- Part of a gas-loaded cylinder that balances a robot's arm; it pulls, and never pushes.
- Datum: centre of the rod eye. The eye has a flat 90 mm from it, with an M24 thread 30 mm deep.
- Piston: its face lies 375 mm from the datum. From there its bore is 28.8 mm for 4 mm (room for a 24 × 3 O-ring), 24 mm for 6.5 mm, then 16.5 mm to its far face at 405 mm.
- Gland: a seal for a 36 mm rod, between 338 and 390 mm from the cylinder's pivot. The eye moves between 497 and 701 mm from that pivot.
- Pull: 49 kN in a fast move. Oil at up to 175 bar on the rod's side.
- Dusty hall, constant small strokes. 400 a year.

A pulling rod can't buckle, so threads and seal decide its shape. It is turned from C45, ground to 36 mm and hard chromed, because the seal runs on it in dust.

The 36 mm part is 281 mm long, and a lead-in of 4 mm follows it at the eye. With the eye nearest, 17 mm remain between eye and gland, so the lead-in stays 13 mm outside; with it farthest, the piston stops 12 mm short of the gland.

At the eye an M24 thread, 32 mm deep, takes a stud. Behind the lead-in, the ring of steel round it has 565 mm², so 49 kN give 87 MPa. At the other end a spigot of 23.94 mm, 10 mm long, centres the piston and forms the inner wall of the O-ring's groove. An M16 thread inside it, 38 mm deep, takes the screw that holds the piston: 49,000 / 157 = 312 MPa in that screw, which suits class 10.9.

The gland is pushed on over the eye's end, and the seal's free lip measures only 34.6 mm. A plain chamfer of 0.5 mm would leave an edge of 35 mm there, 0.4 mm too wide, which can cut the seal. So that end has a lead-in 4 mm long at 20° to the axis, down to 33.1 mm, which is 1.5 mm less than the lip. Its edges are rounded to 0.5 mm and polished.

CAD program (build123d, mm):

```python
"""Piston rod."""

import math
from typing import NamedTuple
from build123d import *

X, Y, Z, O = Vector(1, 0, 0), Vector(0, 1, 0), Vector(0, 0, 1), Vector(0, 0, 0)
V, CUT = Vector, Mode.SUBTRACT
PITCH = {3: 0.5, 4: 0.7, 5: 0.8, 6: 1, 8: 1.25, 10: 1.5, 12: 1.75, 16: 2, 20: 2.5, 24: 3}


class Holes(NamedTuple):
    """Like holes. Their mouths lie at spots and look along out."""
    name: str
    spots: list
    out: Vector
    d: float
    depth: float
    kind: str = "through"  # or "blind", "reamed", "tapped", "tapped through"
    sink: tuple = (0, 0)  # counterbore above the mouth: diameter, height
    fine: float = 0  # pitch, if not coarse

    @property
    def pitch(self):
        return self.fine or PITCH[self.d]


class Seat(NamedTuple):
    """A round bore or spot face. Its floor lies at `at`; inner is the diameter that is open already."""
    name: str
    at: Vector
    out: Vector
    d: float
    high: float
    inner: float = 0
    lead: float = 0  # lead-in chamfer


def polar(r, angle):
    return r * math.cos(math.radians(angle)), r * math.sin(math.radians(angle))


def across(axis, at=O):
    """The plane square to an axis."""
    return Plane(V(at), x_dir=Y if abs(axis.X) > 0.9 else X - axis * axis.X, z_dir=axis)


PLAY = 0.06
BACKLASH = 0.12
ROD_D, ROD = 36, (-375, -90)
ROD_STEPS = (ROD[0] - 10, (24 - PLAY, ROD[0]), (ROD_D, ROD[1]))  # its spigot is the inner wall of the O-ring's groove
ROD_TAPS = [Holes("piston", [Z * ROD_STEPS[0]], -Z, 16, 38, "tapped"), Holes("eye", [Z * ROD[1]], Z, 24, 32, "tapped")]
LEAD_IN = (4, 20, 0.5)  # length, degrees to the axis, radius of its edges; polished, as the gland's seal is pushed on over it


def turn(profile, axis=Z, at=O, mode=Mode.ADD):
    """Revolves (radius, height) points about an axis."""
    plane = across(axis, at)
    outline = Wire.make_polygon([plane.from_local_coords((r, 0, h)) for r, h in profile])
    return revolve(Face(outline), Axis(at, axis), mode=mode)


def contour(steps, inside=False, edge=0.5):
    """(radius, z) points of the steps (z0, (d, z1), (d, z2), ...), with every outer edge chamfered."""
    start, *rows = steps
    way, points = -1 if inside else 1, []
    for k, (d, end) in enumerate(rows):
        r = d / 2
        first = d and (k == 0 or way * (d - rows[k - 1][0]) > 2 * edge and not inside)
        last = d and (k == len(rows) - 1 or way * (d - rows[k + 1][0]) > 2 * edge and not inside)
        points += [(r - way * edge, start), (r, start + edge)] if first else [(r, start)]
        points += [(r, end - edge), (r - way * edge, end)] if last else [(r, end)]
        start = end
    return points


def stepped(outside, inside=None):
    """A turned body from its outer and inner steps."""
    bore = contour(inside, True) if inside else [(0, outside[0]), (0, outside[-1][1])]
    on_axis = [k for k, (r, z) in enumerate(bore) if r == 0]
    return turn(contour(outside) + [p for k, p in enumerate(bore) if k not in on_axis[1:-1]][::-1])


def hole_shape(h):
    r = h.d / 2
    top = [(0, h.sink[1]), (h.sink[0] / 2, h.sink[1]), (h.sink[0] / 2, 0), (r, 0)] if h.sink[0] else [(0, 0), (r, 0)]
    if h.kind == "tapped":
        core, deep = (h.d - h.pitch) / 2, h.depth + 3 * h.pitch
        end = [(r, -h.depth), (core, -h.depth), (core, -deep), (0, -deep - core * math.tan(math.radians(20)))]
    else:
        end = [(r, -h.depth), (0, -h.depth - r * math.tan(math.radians(31)) * (h.kind == "blind"))]
    return turn(top + end, mode=Mode.PRIVATE)


def machine(*cuts):
    """Takes seats, flats and holes out of the part that is being built."""
    for c in cuts:
        if isinstance(c, Holes):
            shape = hole_shape(c)
            add([across(c.out, p) * shape for p in c.spots], mode=CUT)
        elif isinstance(c, Seat):
            mouth = [(c.d / 2, c.high - c.lead), (c.d / 2 + c.lead, c.high)] if c.lead else [(c.d / 2, c.high)]
            turn([(0, 0), (c.d / 2, 0), *mouth, (0, c.high)], c.out, c.at, CUT)
        else:
            face = Face.make_rect(c.length, c.width)
            face = face.fillet_2d(c.r, face.vertices()) if c.r else face
            extrude(Plane(c.at, x_dir=c.along, z_dir=c.out) * face, c.high, mode=CUT)


def gear_face(module, teeth, backlash=BACKLASH, clear=0):
    """An involute spur gear of 20 degrees, with a tooth on +x. clear: the room at roots and tips of a splined bore."""
    pitch = module * teeth / 2
    base, root, tip = pitch * math.cos(math.radians(20)), pitch - 1.25 * module + clear, pitch + module + clear

    def roll(r):
        angle = math.acos(min(base / r, 1))
        return math.degrees(math.tan(angle) - angle)

    half = 90 / teeth - math.degrees(backlash / 2 / pitch) + roll(pitch)
    low = max(base, root)
    edges = []
    for k in range(teeth):
        mid = 360 * k / teeth
        up, down = ([polar(r, mid + way * (half - roll(r))) for r in (root, low, (low + tip) / 2, tip)] for way in (-1, 1))
        edges += [Edge.make_line(*flank[:2]) for flank in (up, down) if low > root]
        edges += [Edge.make_three_point_arc(*up[1:]), Edge.make_line(up[3], down[3]), Edge.make_three_point_arc(*down[1:]),
                  Edge.make_line(down[0], polar(root, mid + 360 / teeth - half + roll(root)))]
    face = Face(Wire(edges))
    return face if face.normal_at().Z > 0 else -face


def cut_teeth(module, teeth, start, end):
    gaps = Face(Wire.make_circle(module * (teeth / 2 + 1) + 0.5), [gear_face(module, teeth).outer_wire()])
    extrude(Plane.XY.offset(start) * gaps, end - start, dir=Z, mode=CUT)


outside = ROD_STEPS
inside = None
cuts = ROD_TAPS
teeth = None

with BuildPart() as part:
    stepped(outside, inside)
    length, angle, rounding = LEAD_IN
    slope = math.tan(math.radians(angle))
    turn([(ROD_D / 2 + slope, ROD[1] - length - 1), (ROD_D / 2 + 2, ROD[1] + 1), (ROD_D / 2 - slope * (length + 1), ROD[1] + 1)], mode=CUT)
    fillet(part.edges().filter_by(GeomType.CIRCLE).sort_by(Axis.Z)[-2:], rounding)
    if teeth:
        cut_teeth(*teeth)
    machine(*cuts)

result = part.part
```
